- The frame-side half of a drone arm's folding hinge.
- Datum: tube axis at the hinge; x outward, z up.
- Inboard: tube 40 mm outside, ending at x = -22, with 4.1 mm cross holes at x = -44.
- Outboard half: its face meets this one at x = 10. Its tongue has a 7 mm end radius, is 16 mm wide over its bushes, and turns on a 6 x 30 mm shoulder screw at x = 0, z = -25. The arm must stop about 104° below level.
- Latch lever: 18 mm inside its fork, on a 4 mm pin at x = 0, z = 32. It pulls outward with up to 2.4 kN.
- Thrust: 206 N upward at x = 465.
- A cable plug needs a 30 mm way through.
- Outdoors, vibrating. 720 a year.

Thrust gives 206 x 465 = 96 N m. It presses the upper rims together 48 mm above the pivot, so rim and pivot each carry 2.0 kN. With the latch's 2.4 kN in the same small body, I mill it from solid 7075-T6.

The barrel is 46 mm outside. Its 40.1 mm bore seats the tube over 48 mm; a slit keel with two M3 screws clamps it, and rivets through the cross holes secure it. A 32 mm bore continues to the face for the plug.

Below, a knuckle 30.6 mm wide has a 16.04 mm slot. Being 0.6 mm wider than the screw's shoulder is long, it lets the nut draw the cheeks onto the bushes. The slot's back at x = -9 stops the tongue at 2 x atan(9/7) = 104°.

Above, a lug 17.6 mm wide fits the lever's fork. Both pivot holes are reamed in one set-up, which keeps them parallel.

The part in FreeCAD (millimetres):

```python
"""Fixed socket."""

import math
import FreeCAD as App
import Part
from FreeCAD import Vector

CLEAR = {3: 3.4, 4: 4.5, 5: 5.5, 6: 6.6}
SOCKET_D, SOCKET_BORE, CABLE_BORE, LEAD_IN, CABLE_EDGE = 46, 40.1, 32, 0.5, 1
KEEL_W, KEEL_Z, KEEL_FLAT, PINCH_Z, BLEND, SLIT, SLIT_SAW = 14, -33, -23.5, -29.3, 6.5, 1.5, 50
SLIT_Z = -18 - SLIT_SAW / 2
RIVET_HOLE = 4.1
DROP, FACE_X, KNUCKLE_W, KNUCKLE_R, KNUCKLE_X, FORK_W, FORK_X, LUG_BLEND = 25, 10, 30.6, 7, -20, 16.04, -9, 5.5
FIXED_X, FIXED_SEAT, FIXED_PINCH, FIXED_RIVET, FIXED_SLIT = -70, -22, (-64, -50), -44, -46
PIVOT_D = 6
LEVER_Z = 32
LUG_R = 5
LUG_W = 17.6
X, Y = Vector(1, 0, 0), Vector(0, 1, 0)


def outline(*corners):
    """A polygon through (x, z) or (x, z, radius)."""
    points = [Vector(c[0], 0, c[1]) for c in corners]
    edges, starts, ends = [], [], []
    for i, (corner, point) in enumerate(zip(corners, points)):
        if len(corner) == 2:
            starts.append(point)
            ends.append(point)
            continue
        radius = corner[2]
        back = (points[i - 1] - point).normalize()
        ahead = (points[(i + 1) % len(points)] - point).normalize()
        half = back.getAngle(ahead) / 2
        inward = (back + ahead).normalize()
        start = point + back * (radius / math.tan(half))
        end = point + ahead * (radius / math.tan(half))
        middle = point + inward * (radius / math.sin(half) - radius)
        edges.append(Part.Arc(start, middle, end).toShape())
        starts.append(start)
        ends.append(end)
    for end, start in zip(ends, starts[1:] + starts[:1]):
        edges.append(Part.LineSegment(end, start).toShape())
    return Part.Face(Part.Wire(Part.sortEdges(edges)[0]))


def bore(mouth, way, d, depth):
    """A hole from its mouth, drilled this way."""
    return Part.makeCylinder(d / 2, depth, mouth, way)


def lead_in(mouth, way, d, size=LEAD_IN):
    return Part.makeCone(d / 2 + size, d / 2, size, mouth, way)


def blend_arc(width, side, blend, d):
    """The cutter's arc between a flank and the barrel: its end on the flank, its middle, its end on the barrel."""
    reach = d / 2 + blend
    y = width / 2 + blend
    centre = Vector(0, y, side * math.sqrt(reach ** 2 - y ** 2))
    flank = centre - Vector(0, blend, 0)
    barrel = centre * (d / 2 / reach)
    middle = centre + ((flank + barrel) * 0.5 - centre).normalize() * blend
    return flank, middle, barrel


def socket_section(keel=KEEL_W, low=KEEL_Z, rib=0, high=0, blend=BLEND, d=SOCKET_D):
    """The end view of a socket: its barrel, the keel under it and a rib on top, blended by the cutter's radius."""
    flank, middle, barrel = blend_arc(keel, -1, blend, d)
    foot = Vector(0, keel / 2, low)
    half = [Part.LineSegment(Vector(0, 0, low), foot),
            Part.LineSegment(foot, flank),
            Part.Arc(flank, middle, barrel)]
    side = Vector(0, d / 2, 0)
    if rib:
        rib_flank, rib_middle, rib_barrel = blend_arc(rib, 1, blend, d)
        top = Vector(0, rib / 2, high)
        half += [Part.Arc(barrel, side, rib_barrel),
                 Part.Arc(rib_barrel, rib_middle, rib_flank),
                 Part.LineSegment(rib_flank, top),
                 Part.LineSegment(top, Vector(0, 0, high))]
    else:
        half.append(Part.Arc(barrel, side, Vector(0, 0, d / 2)))
    edges = [curve.toShape() for curve in half]
    edges += [edge.mirror(Vector(0, 0, 0), Y) for edge in edges]
    return Part.Face(Part.Wire(Part.sortEdges(edges)[0]))


def along_x(section, x0, x1):
    return section.translated(Vector(x0, 0, 0)).extrude(Vector(x1 - x0, 0, 0))


def across(side):
    """A side view (x, z), through the whole piece."""
    return side.translated(Vector(0, -100, 0)).extrude(Vector(0, 200, 0))


def pinch(mouth, end, screws, rivet=None):
    """Slits the keel from its mouth, and drills it for pinch screws and rivets."""
    cuts = [Part.makeBox(end - mouth, SLIT, SLIT_SAW, Vector(mouth, -SLIT / 2, SLIT_Z - SLIT_SAW / 2)),
            Part.makeCylinder(SLIT_SAW / 2, SLIT, Vector(end, -SLIT / 2, SLIT_Z), Y)]
    slit = cuts[0].fuse(cuts[1]).removeSplitter()
    tools = [slit]
    for x in screws:
        tools.append(bore(Vector(x, -KEEL_W / 2, PINCH_Z), Y, 3, KEEL_W / 2))
        tools.append(bore(Vector(x, KEEL_W / 2, PINCH_Z), -Y, CLEAR[3], KEEL_W / 2))
    if rivet is not None:
        tools.append(bore(Vector(rivet, SOCKET_D / 2, 0), -Y, RIVET_HOLE, SOCKET_D))
    return tools


def fixed_section():
    return socket_section(KNUCKLE_W, -DROP - KNUCKLE_R, LUG_W, LEVER_Z + LUG_R, LUG_BLEND)


def fixed_side():
    """The side view: lever lug above, pinch keel and hinge knuckle below."""
    top, low, over = -KEEL_FLAT, -DROP - KNUCKLE_R, 2
    return outline((FIXED_X - over, top), (-17, top, 4), (-3.5, LEVER_Z + LUG_R, LUG_R), (LUG_R, LEVER_Z + LUG_R, LUG_R), (LUG_R, top, 3.5), (FACE_X + over, top),
                   (FACE_X + over, KEEL_FLAT + 3), (5, low, 6), (-14, low, 3), (KNUCKLE_X - 1, KEEL_FLAT, 4), (-44, KEEL_FLAT, 3.5), (-44, KEEL_Z, 3), (FIXED_X - over, KEEL_Z))


socket = along_x(socket_section(), FIXED_X, KNUCKLE_X)
socket = socket.fuse(along_x(fixed_section(), KNUCKLE_X, FACE_X)).removeSplitter()
socket = socket.common(across(fixed_side()))

tools = [
    bore(Vector(FIXED_X, 0, 0), X, SOCKET_BORE, FIXED_SEAT - FIXED_X),
    lead_in(Vector(FIXED_X, 0, 0), X, SOCKET_BORE),
    bore(Vector(FACE_X, 0, 0), -X, CABLE_BORE, FACE_X - FIXED_X),
    lead_in(Vector(FACE_X, 0, 0), -X, CABLE_BORE, CABLE_EDGE),
    Part.makeBox(FACE_X - FORK_X, FORK_W, DROP, Vector(FORK_X, -FORK_W / 2, -DROP * 1.5)),
    bore(Vector(0, SOCKET_D / 2, -DROP), -Y, PIVOT_D + 0.02, SOCKET_D),
    bore(Vector(0, SOCKET_D / 2, LEVER_Z), -Y, 4, SOCKET_D),
]
tools += pinch(FIXED_X, FIXED_SLIT, FIXED_PINCH, FIXED_RIVET)
for tool in tools:
    socket = socket.cut(tool)

result = socket.removeSplitter()
Part.show(result)
```
